Please design the holder for a ball bearing in a robot's wrist. Distances run outward along the wrist's axis, from the wrist centre.

The bearing is a 6806, 30 x 42 x 7 mm, lying from 29.5 to 36.5. Its inner ring is pressed on a turning steel stub, 34 mm across up to 29.5 and 30 mm, 0.006 mm over size, from there to 40. Behind the bearing the space round the stub is free from 27.5 outward, 47 mm across. The holder sits in an aluminium cheek whose inner face is at 29.5 and outer face at 35, with a 48 mm bore. The outer face is the floor of a recess 60.6 mm across. Around the bore are four M2.5 threads on a 54 mm circle, the first at 22.5 degrees. A belt runs across the whole place from 42 outward, so everything, screw heads too, stays below that.

The bearing takes up to 500 N across its axis. The wrist must come apart for service although both rings are tight. Yearly need: 20.

Both rings are tight, so the outer one needs a seat that can be drawn out of the cheek. I make a flanged sleeve that goes in from outside. Its 47.96 mm spigot centres it in the cheek and takes the 500 N, so the screws only clamp.

The bearing enters from the inner end and stops on a 2 mm shoulder with a 39 mm opening, clear of the stub. Its seat is 0.015 mm under size. The wall round it is 3 mm, and the press stretches it by about 17 MPa, as the bearing's thin ring gives too.

The flange is 60 mm across and 3.5 mm thick. M2.5 heads on it end at 41, 1 mm below the belt. Two M3 threads in the flange take jacking screws that push on the cheek and draw the housing off; 7075-T6 gives those short threads strength. The bearing stays behind on the stub: the shoulder lies outside it, so only the press fit pulls it along, and at a friction of 0.12 that slips at about 230 N, while the inner ring holds about 320 N. A puller with jaws 1.5 mm thick then goes through the 3 mm gap between bearing and cheek and draws it off. Spigot and seat are turned in one chucking, so they run true.

The model, in CadQuery:

```python
"""Bearing housing."""

import cadquery as cq

CLEAR = {1.6: 1.8, 2: 2.4, 2.5: 2.9, 3: 3.4, 4: 4.5, 5: 5.5, 6: 6.6, 12: 13.5}
LEAD_IN = 0.5
PLAY = 0.04
N7 = -0.015
CAST_PLAY = 1.5
GEAR_17F = dict(flange=60, pcd=54, m=2.5, body=48)
BEARINGS = {"6806": (30, 42, 7, 24)}  # bore, outside, width, grams
WRIST_SEAT = 35
HOUSING_T = 3.5
TILT_HALF_W = 28

WRIST_GAP = TILT_HALF_W + CAST_PLAY  # to the cheeks' inner faces


def make_bearing_housing():
    """Holds bearing 6806 against a shoulder, in the wrist's cheek; screws in its two tapped holes draw it off. z from the wrist centre."""
    gear, (_, outside, width, _) = GEAR_17F, BEARINGS["6806"]
    pilot, bore, top = gear["body"] - PLAY, outside + N7, WRIST_SEAT + HOUSING_T
    profile = [
        (bore + 1, WRIST_GAP),
        (pilot - 1, WRIST_GAP),
        (pilot, WRIST_GAP + LEAD_IN),
        (pilot, WRIST_SEAT),
        (gear["flange"], WRIST_SEAT),
        (gear["flange"], top),
        (outside - 3, top),
        (outside - 3, WRIST_GAP + width),
        (bore, WRIST_GAP + width),
        (bore, WRIST_GAP + LEAD_IN),
    ]
    housing = (
        cq.Workplane("XZ")
        .polyline([(d / 2, h) for d, h in profile])
        .close()
        .revolve(360, (0, 0), (0, 1))
    )
    flange = cq.Workplane("XY", origin=(0, 0, WRIST_SEAT))
    journal_screws = (
        flange.polarArray(gear["pcd"] / 2, 22.5, 360, 4)
        .circle(CLEAR[gear["m"]] / 2)
        .extrude(HOUSING_T)
    )
    tapped_holes = (
        flange.polarArray(gear["pcd"] / 2, 67.5, 360, 2)
        .circle(3 / 2)
        .extrude(HOUSING_T)
    )
    return housing.cut(journal_screws).cut(tapped_holes)


result = make_bearing_housing()
```
